Stones and water thrown up by the front tyre must not get behind the sweeper's side panel. Line the wheel arch.

All sizes are from the wheel's axis. The tyre is 320 mm in diameter and 110 mm wide, and rises 20 mm on bumps. It steers up to 35° with its front outward and 27° with its front inward, about an upright pin 60 mm inboard of its middle. The arch is cut in an ABS panel. Its front edge runs from 239 mm ahead and 38 mm below to 155 mm ahead and 183 mm above; its rear edge is upright, 180 mm behind. The top is level and both upper corners have a 92 mm radius. The panel's inner face lies 2 mm outside the tyre's outer side, and your part meets it there. That face is flat for 19 mm round the arch.

Exposed to grit, salt and frost. One on each side, 200 a year.

The liner only has to follow the arch, so it can be a plain strip with two bends. I use 3 mm ABS, the panel's own material, which takes adhesive well and grows with it in the sun. The strip is heated and bent over a simple form; no mould is needed.

The strip's own 3 mm edge on the panel is too little to hold it. A push of 50 N on the inboard edge of the rear leg gives 50 × 95 = 4750 N mm. Over the leg's straight 127 mm the glued edge has 127 × 3² / 6 = 190 mm³, so alone it would see 25 MPa, more than a glued edge can be trusted with. So three angles, bent from the same 3 mm ABS and 100 mm long with legs of 12 and 25 mm, are glued in behind the three straight runs, the short leg on the panel and the long one on the strip. They end 3 + 3 + 12 = 18 mm from the arch's edge, still on the panel's flat 19 mm.

The bend takes 6 mm of the short leg. The other 6 mm lie flat on the panel, 10.5 mm from the strip's edge, middle to middle. The same push then pulls there with 4750 / 10.5 = 452 N, which is 1.5 MPa on 100 × 3 mm of the strip's edge and half that on the leg. The angle's bend sees 452 × 7.5 / (100 × 3² / 6) = 23 MPa, and ABS yields at about 40.

Its inner face lies 3 mm outside the arch's edge all round, so the panel's edge hides it. Over the tyre that gives 186 − 160 = 26 mm, and still 6 mm when the wheel has risen by 20. The bends have a 95 mm inside radius, concentric with the panel's corners.

At 95 mm wide it covers all but the innermost 17 mm of the tyre while the wheel points straight ahead. With the wheel's front turned fully outward, the tyre's rear swings inboard of the strip. It still clears the strip by 13 mm on a bump, and throws inward, away from the panel. The feet end 2 mm above the arch's foot. The strip is the same from both edges, so one bent strip serves left and right. The angles go on at the edge that meets the panel, so the finished liners are mirror images, 100 of each a year; the program draws the left one.

CAD program (build123d, mm):

```python
"""Front liner. y runs rearward from the wheel's axis, z up from the road, 160 below that axis; x = 0 is the middle of the strip's width.
The panel lies at +x: this is the left liner, and the right one is its mirror image."""

from build123d import *

SKIRT = 122
ARCHES = ((-239, -155, 180), (565, 648, 947))  # y of each arch's foot, front top corner and rear edge
ARCH_TOP, ARCH_CORNER = 343, 92


def outline(points, radius=0):
    """A polygon; a point may carry its own corner radius."""
    flat = [p[:2] for p in points]
    if sum(a[0] * b[1] - a[1] * b[0] for a, b in zip(flat, flat[1:] + flat[:1])) < 0:
        flat.reverse()
    with BuildSketch() as sketch:
        Polygon(*flat, align=None)
        for p in points:
            if r := p[2] if len(p) > 2 else radius:
                fillet(sketch.vertices().sort_by_distance((p[0], p[1], 0))[0], r)
    return sketch.sketch


def shifted(points, moves):
    """The corners of an anticlockwise polygon after each side has moved outward by its own amount."""
    lines = []
    for a, b, move in zip(points, points[1:] + points[:1], moves):
        n = Vector(b[1] - a[1], a[0] - b[0]).normalized()
        lines.append((n.X, n.Y, n.X * a[0] + n.Y * a[1] + move))
    return [((c * e - b * f) / (a * e - b * d), (a * f - c * d) / (a * e - b * d)) for (a, b, c), (d, e, f) in zip(lines[-1:] + lines[:-1], lines)]


def bent(points, t, radius=None):
    """The section of a bent sheet. The points lie on one face, and the sheet to the left of their way."""
    radius = radius or 1.25 * t
    ways = [(Vector(b) - Vector(a)).normalized() for a, b in zip(points, points[1:])]
    near, far = [], []
    for p, a, b in zip(points, ways[:1] + ways, ways + ways[-1:]):
        left = Vector(-a.Y - b.Y, a.X + b.X) / (1 + a.dot(b))
        turn = a.cross(b).Z
        radii = (0, 0) if abs(turn) < 1e-9 else (radius + t, radius) if turn > 0 else (radius, radius + t)
        near.append((*p, radii[0]))
        far.append((p[0] + t * left.X, p[1] + t * left.Y, radii[1]))
    return outline(near + far[::-1])


LINER, LINER_WIDTH, LINER_RISE = 3, 95, (3, 14)  # the rises are for the front and the rear wheel's liner; k = 0 picks the front
ANGLE, ANGLE_LONG = (25, 12), 100  # legs on the strip and on the panel; length
ANGLE_AT = (65, 157, 157)  # middle of each angle, from the front foot or from the sharp corner before it
k = 0

toe, brow, heel = ARCHES[k]
points = shifted([(toe, SKIRT), (heel, SKIRT), (heel, ARCH_TOP), (brow, ARCH_TOP)], [-2, 3, LINER_RISE[k], 3])
path, edge = [points[0], points[3], points[2], points[1]], LINER_WIDTH / 2
with BuildPart() as strip:
    extrude(Plane.YZ * bent(path, LINER, ARCH_CORNER + 3), LINER_WIDTH / 2, both=True)
    for a, b, middle in zip(path, path[1:], ANGLE_AT):  # the angles that are glued in behind the straight runs
        way = (Vector(0, *b) - Vector(0, *a)).normalized()
        place = Plane(Vector(0, *a) + way * middle, x_dir=(1, 0, 0), z_dir=-way)
        extrude(place * bent([(edge - ANGLE[0], LINER), (edge, LINER), (edge, LINER + ANGLE[1])], LINER, LINER), ANGLE_LONG / 2, both=True)

result = strip.part
```
